The housing that holds a treadmill's touch screen in front of the runner. Positions are from the screen's centre, x across and y up the slope.

- Screen: 256 x 194 mm with corners of 12 mm radius, 11 mm thick, with four M4 threads, 7 mm deep, in its back at x ±100, y ±70. Its cable leaves from the middle of the back.
- It stands on a flat plinth 3 mm thick, 564 mm wide at the lower edge (y -196) and 514 mm at y 93. Both long edges bow upward, by 35 and 28 mm in the middle.
- A fan grille runs along the plinth's lower edge, 7 mm off it, and rises up to 48 mm above the plinth.
- The plinth has 4.6 mm holes at (±240, -156) and (±228, 69), reached from behind, and a 16 mm cable hole at (100, -116).
- A headphone socket with an M6 neck goes through the face at (164, -132) and reaches 18 mm behind it.
- Sweat and fingers reach the front; no screws should show there.
- 30,000 a year.

With no screws allowed in front, every screw goes in from behind, so the piece is a shell open at the back. It is moulded in ABS for a good visible surface, with 3 mm walls and 1.5° of draft.

It stands 42 mm deep. The screen lies in a recess 10 mm deep with about 1 mm of play all round, so the screen stands 1 mm proud and wipes clean. Below the recess floor 29 mm remain for cables. The floor has four 4.5 mm screw holes and a 30 mm hole in the middle, which lets a plug through.

Four bosses, 8.4 mm across, stand over the plinth's holes. In their first 20 mm the screw runs free, so that a 38 mm screw cuts only about 15 mm of thread. Where the bosses meet the face their wall is 3 mm, as thick as the face itself. Behind a plain face the joint would hold a ball of 3.75 mm, a quarter more than the face's thickness, and would leave sink marks in front. So a groove 1 mm deep and 3 mm wide runs round each boss in the back of the face, and the screw hole ends level with its floor. The joint then holds a ball of only 3.1 mm, and the face is still 2 mm thick there. The outline follows the plinth's bowed edges and is about 8 mm narrower on each side at the lower corners. Its lower edge hangs 4 to 5 mm over the plinth, to about 3 mm from the grille, so the wall there misses the plinth and leaves a slit of 1 to 2 mm. The slit faces downhill, so sweat does not run in. A 6.2 mm hole takes the socket's neck.

The part in CadQuery (millimetres):

```python
"""Console. The screen's centre lies at x = 0, y = 446; z points toward the runner, from the plinth's surface at 24 to the face at 66."""

from math import atan, degrees
import cadquery as cq

SIDES = (1, -1)
WALL = 3
DRAFT = 1.5
PILOT = 3.2
CLEAR = 4.6
BOSS = 8.4
RELIEF = 20
GROOVE = (15.2, 1)  # outside diameter and depth, round each boss in the back of the face, against sink marks
PLINTH_Z = 24
FACE_Z = 66
FACE_PLAN = (
    cq.Sketch()
    .arc((-274, 248), (0, 281), (274, 248))
    .segment((274, 248), (258, 540))
    .arc((258, 540), (0, 568), (-258, 540))
    .segment((-258, 540), (-274, 248))
    .assemble()
    .vertices(">Y")
    .fillet(32)
    .reset()
    .vertices("<Y")
    .fillet(10)
    .reset()
    .wires()
    .val()
)
SCREEN = (256, 194, 10)
SCREEN_Y = 446
SCREEN_SCREWS = (200, 140)
JACK_AT = (164, 314)
FACE_SCREWS = [(s * x, y) for s in SIDES for x, y in ((240, 290), (228, 515))]


def console_body(t=0):
    """The solid console, or with t: what lies t inside it, open at the rim."""
    past = 1 if t > 0 else 0
    rim = PLINTH_Z - past
    plan = (
        cq.Workplane(origin=(0, 0, rim))
        .add(FACE_PLAN.moved(cq.Location((0, 0, rim))))
        .toPending()
    )
    if t:
        plan = plan.offset2D(-t, "intersection")
    body = plan.extrude(FACE_Z - t - rim, taper=DRAFT).faces(">Z").edges().fillet(6 - t)

    recess = (
        cq.Workplane(origin=(0, SCREEN_Y, FACE_Z + 1))
        .sketch()
        .rect(SCREEN[0] + 2 + 2 * t, SCREEN[1] + 2 + 2 * t)
        .vertices()
        .fillet(13 + t)
        .finalize()
        .extrude(-(SCREEN[2] + 1 + t), taper=DRAFT)
    )
    if t:
        recess = recess.faces("<Z").edges().fillet(t)
    return body.cut(recess)


def bosses(points, foot, top, relief):
    """Screw bosses that stand on the level foot and end inside the roof. The screw runs free for the length relief."""
    height = top - foot
    return (
        cq.Workplane(origin=(0, 0, foot))
        .pushPoints(points)
        .circle(BOSS / 2)
        .extrude(height, taper=-0.6)
        .pushPoints(points)
        .circle(PILOT / 2)
        .cutBlind(height)
        .pushPoints(points)
        .circle(CLEAR / 2 + 0.25)
        .cutBlind(relief, taper=degrees(atan(0.25 / relief)))
    )


SCREEN_HOLES = [(i * SCREEN_SCREWS[0] / 2, j * SCREEN_SCREWS[1] / 2) for i in SIDES for j in SIDES]

console = (
    console_body()
    .cut(console_body(WALL))
    # discs, of which the bosses fill the middle again and leave the grooves
    .cut(
        cq.Workplane(origin=(0, 0, FACE_Z - WALL - 1))
        .pushPoints(FACE_SCREWS)
        .circle(GROOVE[0] / 2)
        .extrude(1 + GROOVE[1], taper=DRAFT)
    )
    .union(bosses(FACE_SCREWS, PLINTH_Z, FACE_Z - 1, RELIEF))
    .copyWorkplane(cq.Workplane(origin=(0, 0, FACE_Z)))
    .pushPoints([(x, SCREEN_Y + y) for x, y in SCREEN_HOLES])
    .hole(4.5)
    .pushPoints([(0, SCREEN_Y)])
    .hole(30)
    .pushPoints([JACK_AT])
    .hole(6.2)
)

result = console
```
